- One of two springs that open a knee joint when a fuse melts. This one sits on the right of the lug.
- Torque: about 550 N·mm with the knee latched; it must still push after 45 degrees of opening.
- Datum: the knee's axis. The spring sits on a hub 11 mm across, in a 9 mm wide space between the lug and an ear.
- One end bears on a flat floor 7.9 mm from the axis.
- The other end pushes behind the lug, which is 8 mm thick. It may use only the near half, as the second spring uses the rest. The lug's back is flat, 7 mm from the axis on the side away from the floor. With the knee latched it slopes at 21 degrees to the floor, climbing away from the end that bears there.
- Latched for years outdoors, in rain and salt air.
- 50,000 a year.

Years under load in salt air call for stainless spring wire. At 1.8 mm, 550 N·mm gives 32 x 550 / (π x 1.8³) = 960 MPa, or about 1060 MPa with the coil's curvature. That is high, so the spring is stress relieved after coiling.

The mean coil diameter is 14 mm, which leaves 0.6 mm all round the hub when wound up. The space allows 3.3 turns at 2.15 mm pitch, 8.9 mm over the wire. They wind up about 48 degrees at full torque, so the spring is nearly spent, but still pushing, when the knee has opened 45.

One leg runs straight along the floor. The other turns in along the axis and hooks behind the lug, stopping just short of the middle. A right-hand coil brings both legs to their places.

The part in OpenSCAD (millimetres):

```openscad
// Right knee spring, drawn as it sits in the latched knee, wound up about 48 degrees.
// Its free shape, to which it is coiled, has KNEE_COIL 48 degrees less and KNEE_COIL_R 7.3.
// The origin is the wire's centre at the end that bears on the floor. The knee's axis
// runs along z through x = KNEE_LEG, y = KNEE_COIL_R. The floor is at y = -d / 2,
// and z rises toward the lug.

$fn = 96;

KNEE_WIRE_D = 1.8;
KNEE_PITCH = 2.15;
KNEE_COIL_R = 7;
KNEE_COIL = 3 * 360 + 100;
KNEE_LEG = 11;       // straight wire before the coil
KNEE_ARM = 7.8;      // straight wire after the coil
KNEE_HOOK_R = 3;
KNEE_HOOK = 90;
KNEE_TIP = 1.7;
d = KNEE_WIRE_D;

// The pitch eases in over the first arc of the coil and out over the last.
arc = 20;
arcs = KNEE_COIL / arc;
rise = KNEE_PITCH * KNEE_COIL / 360 / (arcs - 1);

function coil_z(u) = rise * (
    u < 1 ? u * u / 2 :
    u > arcs - 1 ? arcs - 1 - (arcs - u) * (arcs - u) / 2 :
    u - 1 / 2);
function coil_climb(u) =
    atan(rise * min(u, 1, arcs - u) / (KNEE_COIL_R * arc * PI / 180));
function coil_at(a) = [
    KNEE_LEG + KNEE_COIL_R * sin(a),
    KNEE_COIL_R * (1 - cos(a)),
    coil_z(a / arc)];

heading = [cos(KNEE_COIL), sin(KNEE_COIL), 0];
hook = coil_at(KNEE_COIL) + KNEE_ARM * heading;
function hook_at(e) =
    hook + KNEE_HOOK_R * (sin(e) * heading + [0, 0, 1 - cos(e)]);

// Stations along the wire: [centre, heading angle, climb angle]
coil_steps = arcs * 5;
hook_steps = 24;
path = concat(
    [[[0, 0, 0], 0, 0]],
    [for (i = [0 : coil_steps])
        let (a = KNEE_COIL * i / coil_steps)
        [coil_at(a), a, coil_climb(a / arc)]],
    [for (i = [0 : hook_steps])
        let (e = KNEE_HOOK * i / hook_steps)
        [hook_at(e), KNEE_COIL, e]],
    [[hook_at(KNEE_HOOK) + [0, 0, KNEE_TIP], KNEE_COIL, KNEE_HOOK]]);

// Circle of the wire, square to its path
function ring(s) =
    let (
        h = s[1],
        e = s[2],
        side = [-sin(h), cos(h), 0],
        up = [-sin(e) * cos(h), -sin(e) * sin(h), cos(e)])
    [for (j = [0 : $fn - 1])
        let (t = 360 * j / $fn)
        s[0] + d / 2 * (cos(t) * side + sin(t) * up)];

module wire(path) {
    n = $fn;
    last = len(path) - 1;
    points = [for (s = path) each ring(s)];
    sides = [
        for (i = [0 : last - 1], j = [0 : n - 1])
            let (
                k = (j + 1) % n,
                p = i * n + j,
                q = (i + 1) * n + j,
                r = (i + 1) * n + k,
                s = i * n + k)
            each [[p, q, r], [p, r, s]]];
    ends = [
        [for (j = [0 : n - 1]) j],
        [for (j = [n - 1 : -1 : 0]) last * n + j]];
    polyhedron(points = points, faces = concat(sides, ends), convexity = 10);
}

wire(path);
```
